- Job: grip a 6 to 8 mm plastic runner against an opposite jaw and help to pull it from the mould. It has no drive of its own.
- Measure from its pivot with the jaws shut; x runs toward the opposite jaw, y toward the robot.
- It turns 15° on a 4 mm dowel between cheeks 12.17 mm apart.
- The opposite jaw pivots at x 14 on a hub of 4.1 mm radius. It carries a round steel tooth, 5 mm across and 10 mm wide, 7 mm from its pivot. At half swing the tooth lies on the line of the pivots. It must turn this jaw in mirror image, with 390 N.
- That jaw's gripping teeth have 3 mm pitch, with tips at y −39, −36 and so on; its hook reaches x 7, from y −40.5 to −44.5.
- A fixed 4.6 mm sleeve stands at x −6.7, y 1.7.
- Pull along the jaw: 50 N.
- 2,000 a year, greased, among plastic chips.

The jaw takes its motion from a round tooth, so it needs a notch with flat, parallel flanks. The notch is 5.1 mm wide, which leaves 0.1 mm of play, and points at the other pivot at half swing. The 390 N on a flank gives about 760 MPa of contact pressure, which calls for hardened steel: 42CrMo4.

It is investment cast with its teeth and hook. Its sides are ground to 12.05 mm, since the cheeks leave only 12.17 − 12.05 = 0.12 mm of play and a casting this thick varies by about 0.2 mm or more. Pivot bore and notch are then machined in one set-up, since their alignment decides how well the jaws mirror each other. The load falls close to the notch's round root, where the lip is about 2.6 mm thick and bends at 390 × 2.1 / 13.5 = 61 MPa. The lips end 8 mm from the pivot, short of the other hub.

Ten teeth sit half a pitch from the opposite ones, so that each tip faces a gap. The hook is 4 mm thick and meets its partner at x 7. A hollow behind the hub leaves 0.5 mm to the sleeve.

The part in FreeCAD (millimetres):

```python
"""Following jaw."""

import FreeCAD as App
import Part
from FreeCAD import Vector
from math import cos, radians, sin, tan

EDGE_BREAK = 0.3
TIE_X = 13.7
TIE_AT = 38
PIVOT_X = 7
PIVOT_AT = 39.7
JAW_T, JAW_L, JAW_TAPER = 12.05, 44.5, 13.5
JAW_END_W, JAW_END_R, HOOK_T = 6.2, 3, 4
TOOTH_PITCH, TOOTH_DEPTH, TOOTH_TIP_X, TOOTH_R = 3, 1.5, 4.85, 0.35
FOLLOWING_FLANKS = 21
LAND_X, JAW_ROOT_R, JAW_EDGE_R = 4.1, 1.5, 0.3
LIP_FROM_Y, LIP_ANGLE, LIP_FILLET = -5.6, 26, 1.5
HUB_R = LAND_X  # the hollow behind the hub clears the spacer by 0.5
JAW_BORE_D = 4.03  # ground, a running fit on the dowel
KNUCKLE_D = 5
KNUCKLE_PLAY = 0.1
LIP_REACH, LIP_R, LIP_RISE, NOTCH_SPARE = 8, 0.5, 4, 0.3
SWING = 15
HALF_SWING = SWING / 2
SIDES = (-1, 1)


def heading(angle):
    return Vector(cos(radians(angle)), sin(radians(angle)), 0)


def arc(start, middle, end):
    return Part.Arc(start, middle, end).toShape()


def rounded(start, corners, end):
    """Edges from start to end by way of the corners, each a point and its fillet radius."""
    edges = []
    following = [point for point, radius in corners[1:]] + [end]
    for (corner, radius), target in zip(corners, following):
        back_way = (start - corner).normalize()
        next_way = (target - corner).normalize()
        half = back_way.getAngle(next_way) / 2
        reach = radius / tan(half)
        first, last = corner + back_way * reach, corner + next_way * reach
        middle = corner + (back_way + next_way).normalize() * (radius / sin(half) - radius)
        edges += [Part.LineSegment(start, first).toShape(), arc(first, middle, last)]
        start = last
    edges.append(Part.LineSegment(start, end).toShape())
    return edges


# Hub, tapered back, hook and saw teeth; the teeth run from the hook up to a root
root_x, hook_y = TOOTH_TIP_X - TOOTH_DEPTH, HOOK_T - JAW_L
end_x = PIVOT_X - JAW_END_W
hollow = App.Rotation(Vector(0, 0, 1), SWING).multVec(
    Vector(PIVOT_X - TIE_X, PIVOT_AT - TIE_AT, 0)
)  # the spacer's place beside a wide-open jaw
hollow_r = hollow.Length - HUB_R
top_y = hollow.y - hollow_r
back = Vector(end_x - (JAW_L + top_y) * tan(radians(JAW_TAPER)), top_y, 0)
saw = [
    Vector(TOOTH_TIP_X if (FOLLOWING_FLANKS - k) % 2 else root_x, hook_y + k * TOOTH_PITCH / 2, 0)
    for k in range(FOLLOWING_FLANKS + 1)
]
land_y = saw[-1].y + (LAND_X - root_x) * TOOTH_PITCH / 2 / TOOTH_DEPTH
saw.append(Vector(LAND_X, land_y, 0))
hook = [Vector(PIVOT_X, -JAW_L, 0), Vector(PIVOT_X, hook_y, 0)]

# Lips and the notch for the knuckle
along, across = heading(HALF_SWING), heading(HALF_SWING + 90)
root, crown = Vector(LAND_X, LIP_FROM_Y, 0), heading(HALF_SWING + LIP_RISE + 90) * HUB_R
lips = ((root, heading(LIP_ANGLE)), (crown, heading(HALF_SWING + LIP_RISE)))
tips = [start + way * ((LIP_REACH - start.dot(along)) / way.dot(along)) for start, way in lips]
notch_w = KNUCKLE_D + KNUCKLE_PLAY
mouth = [along * LIP_REACH + across * (side * notch_w / 2) for side in SIDES]
notch_x = PIVOT_X - NOTCH_SPARE
notch = [along * notch_x + across * (side * notch_w / 2) for side in SIDES]

# Outline, counterclockwise from the foot of the hollow
foot = Vector(hollow.x, top_y, 0)
touch = hollow * (HUB_R / hollow.Length)
front = [(back, JAW_ROOT_R), (Vector(end_x, -JAW_L, 0), JAW_END_R)]
front += [(point, JAW_EDGE_R) for point in hook]
front += [(point, TOOTH_R) for point in saw]
front += [(root, LIP_FILLET), (tips[0], LIP_R), (mouth[0], LIP_R)]
outline = rounded(foot, front, notch[0])
outline.append(arc(notch[0], along * (notch_x - notch_w / 2), notch[1]))
outline += rounded(notch[1], [(mouth[1], LIP_R), (tips[1], LIP_R)], crown)
outline.append(arc(crown, (crown + touch).normalize() * HUB_R, touch))
hollow_middle = hollow + ((touch - hollow) + (foot - hollow)).normalize() * hollow_r
outline.append(arc(touch, hollow_middle, foot))

jaw = Part.Face(Part.Wire(outline)).extrude(Vector(0, 0, JAW_T))
jaw.translate(Vector(0, 0, -JAW_T / 2))

# Bore, countersunk on both sides
bore_r = JAW_BORE_D / 2
jaw = jaw.cut(Part.makeCylinder(bore_r, JAW_T + 2, Vector(0, 0, -JAW_T / 2 - 1)))
for side in SIDES:
    jaw = jaw.cut(
        Part.makeCone(
            bore_r + EDGE_BREAK, bore_r, EDGE_BREAK, Vector(0, 0, side * JAW_T / 2), Vector(0, 0, -side)
        )
    )

result = jaw
Part.show(result)
```
